Where a robot's forearm turns in its elbow, the reducer's grease has to stay in and dust out. A ring in front of the reducer does that. The reducer's front face is the datum.

- The turning shaft is 160 mm. The seal is a bought 160 × 180 × 10 lip seal.
- The reducer has a centring spigot of 180 mm, 4.5 mm high, with an O-ring in its rim.
- Sixteen M6 screws on a 192 mm circle pass through this ring and the reducer's flange into the elbow. Each pulls with 10 kN.
- The forearm turns 26 mm in front of the datum. The elbow behind is 224 mm across.
- A 6 mm pin, put through the forearm at a radius of 96 mm, 7.5° clockwise from the nearest screw as seen from the forearm, must find a hole here to set the joint's zero.
- Splashes and dust. 300 a year.

Seal and spigot share one diameter, so a single 180 mm bore, 15 mm deep, takes both and keeps the seal true to the shaft. The seal goes to the bottom, and 0.5 mm remains between it and the spigot. The bore's mouth opens to 181.2 mm to let the O-ring slide in.

I turn the ring from thick 6061-T6 tube, 208 mm outside and 23 mm long, so it stands 3 mm clear of the forearm. The front lip has a 163 mm opening, 1.5 mm off the shaft.

The sixteen heads are sunk 7 mm, and the seal bore begins 8 mm from the front, so they miss each other by 1 mm. A head presses with 10,000 / 44.3 = 226 MPa, which this temper stands and a softer one wouldn't. The zero hole is reamed 10 mm deep and stays blind, so no dirt gets through. Paint finishes the outside.

The model, in CadQuery:

```python
"""Collar. z = 0 is its front, toward the forearm; the reducer's front face, the datum, lies at z = 23."""

import math
import cadquery as cq

M6_CLEAR, M6_SINK = 6.6, 11
ZERO_4 = (96, -15)
WRIST_ZERO_PIN = 6
CASE_4_PCD = 192
CASE_4_SCREWS = 16
CARRIER_4 = 160
COLLAR, COLLAR_LONG, SEAL_4_OUT = 208, 23, (160, 180, 10)
POINT = 140  # angle of the drills' points on mill and lathe

bore = CARRIER_4 / 2 + 1.5
seat = SEAL_4_OUT[1] / 2
COLLAR_SECTION = [
    (bore + 0.5, 0), (COLLAR / 2 - 2, 0), (COLLAR / 2, 2),
    (COLLAR / 2, COLLAR_LONG - 0.5), (COLLAR / 2 - 0.5, COLLAR_LONG),
    (seat + 0.6, COLLAR_LONG), (seat, COLLAR_LONG - 1.4),
    (seat, 8), (bore, 8), (bore, 0.5),
]

collar = cq.Workplane("XZ").polyline(COLLAR_SECTION).close().revolve(360, (0, 0, 0), (0, 1, 0))

# screws
collar = (
    collar.faces("<Z").workplane(origin=(0, 0, 0))
    .polarArray(CASE_4_PCD / 2, 0, 360, CASE_4_SCREWS)
    .cboreHole(M6_CLEAR, M6_SINK, 7)
)

# zero hole: drilled 1 deeper than its reamed 10
core, deep = WRIST_ZERO_PIN - 0.15, 10 + 1
tip = deep + core / 2 / math.tan(math.radians(POINT / 2))
angle = math.radians(ZERO_4[1])
zero_hole = (
    cq.Workplane("XZ")
    .polyline([(0, -1), (WRIST_ZERO_PIN / 2, -1), (WRIST_ZERO_PIN / 2, deep), (core / 2, deep), (0, tip)])
    .close()
    .revolve(360, (0, 0, 0), (0, 1, 0))
    .translate((ZERO_4[0] * math.cos(angle), ZERO_4[0] * math.sin(angle), 0))
)

result = collar.cut(zero_hole)
```
